Drips from wet gloves must not get past the edge of a display into the instrument behind it. The display's face, 105.5 x 67.2 mm, lies 1.4 mm behind a plastic wall with a 96 x 55 mm window; measured from the window's centre, the display's centre is 2.5 mm toward one long side. The seal fills that gap all round, must not show in the window, is wiped with water and ethanol at its inner edge, and is needed 2,000 times a year.

Closed-cell foam seals at a low clamping force, which suits a glass face. At 2 mm thick it is squeezed to 1.4, or 30%: enough to close the gap without a heavy load on the display. One adhesive face holds it to the wall during assembly.

The opening is 96.5 x 55.5, so the foam stays 0.25 behind the window's edge and out of sight. The outline is 105.5 x 66, shifted 2 mm to follow the display, and stays on its face all round. The narrowest web is then 3.25 mm, wide enough to cut cleanly and to handle without tearing. As a flat ring it comes off a steel-rule die in one stroke.

CAD program (OpenSCAD, mm):

```openscad
// Gasket.

$fn = 96;

WINDOW = [55, 96];
DISPLAY = [67.2, 105.5, 4.5];
GASKET = [66, DISPLAY[1]];
GASKET_SHIFT = 2;
GASKET_WINDOW = [WINDOW[0] + 0.5, WINDOW[1] + 0.5];
GASKET_T = 2;
GASKET_R = 1;

eps = 0.01;

module rounded_rectangle(size, r) {
    offset(r = r)
        square([size[0] - 2 * r, size[1] - 2 * r], center = true);
}

module gasket() {
    difference() {
        translate([GASKET_SHIFT, 0, 0])
            linear_extrude(GASKET_T)
                rounded_rectangle(GASKET, GASKET_R);
        translate([0, 0, -eps])
            linear_extrude(GASKET_T + 2 * eps)
                rounded_rectangle(GASKET_WINDOW, GASKET_R);
    }
}

gasket();
```
